Inside the front end of a telescope tube, wear pads carry the next stage of a glazing robot's boom. The tube's wall needs backing over the top pad and under the bottom one.

Measured back from the tube's front end:
- Tube: 100 wide, 140 high, 6 mm wall, S355.
- Pad: 80 long and 45 wide, from 0 to 80 mm, on the tube's middle line. It presses outward with up to 19 kN. When a swung-out pane twists the inner tube, about 40 kN more falls on one half of the pad's width.
- The pad's two countersunk screws go in from outside, at 26 and 54 mm. Their heads are 13.4 mm across and must stay within reach.
- Welded cheeks stand along both sides of the tube, with inner faces 100 mm apart.
- On top, a cross plate begins at 63 mm, and screw heads hang 21 mm above the tube.

One piece must suit both places: 240 a year.

Would the wall do alone? Between its sides it spans 88 mm, and 19 kN over the pad's width bends its edges with about 190 N·m. On 80 mm of 6 mm wall that is 400 MPa, above yield. So it gets a 12 mm S355 strap, welded on all round. Wall and strap together are 18 mm deep, and the same sum over the strap's length gives about 60 MPa. The twist's 40 kN, 15 mm off the middle, adds about 170.

The strap is 100 mm wide, to meet both cheeks, and 57 mm long. It fills the room up to the cross plate and stops 6 mm short of the tube's end, which leaves a ledge for the weld.

A 15 mm hole lets the front screw through. The same hole for the rear screw would leave only 1.5 mm to the edge, so it is an open slot instead. The outline is laser-cut.

CAD program (build123d, mm):

```python
"""Collar strap. Two of these close the collar over and under the front pads. Each is welded all round to the tube, only the upper one's rear edge to the cross plate instead, and then to the cheeks.

Drawn from the pad's middle, 40 mm behind the tube's front end: x points forward, and z outward from the tube's face."""

from build123d import *

PLATE = 12
STAGE_1_X = (-110, 1385)
PAD = (80, 45)
WIDE_PAD = (80, 82)
PAD_SCREWS = {PAD: [(-14, 0), (14, 0)], WIDE_PAD: [(x, y) for x in (-14, 14) for y in (-25, 25)]}
FRONT_PAD_X = 1345
COLLAR_X = 1310
COLLAR_STRAP_X, PAD_SCREW_WAY = (COLLAR_X + PLATE, STAGE_1_X[1] - 6), 15  # the front pads' screws go in through the collar's straps and cheeks
BRACKET_Y = 50
CUT = Mode.SUBTRACT


def holes(d, *points):
    """Cuts round holes in the sketch at hand."""
    with Locations(*points):
        Circle(d / 2, mode=CUT)


(rear, front), (rear_screw, front_screw) = (x - FRONT_PAD_X for x in COLLAR_STRAP_X), PAD_SCREWS[PAD]
with BuildPart() as strap:
    with BuildSketch():
        with Locations(((rear + front) / 2, 0)):
            Rectangle(front - rear, 2 * BRACKET_Y)
        with Locations((rear, 0)):
            SlotCenterToCenter(2 * (rear_screw[0] - rear), PAD_SCREW_WAY, mode=CUT)
        holes(PAD_SCREW_WAY, front_screw)
    extrude(amount=PLATE)

result = strap.part
```
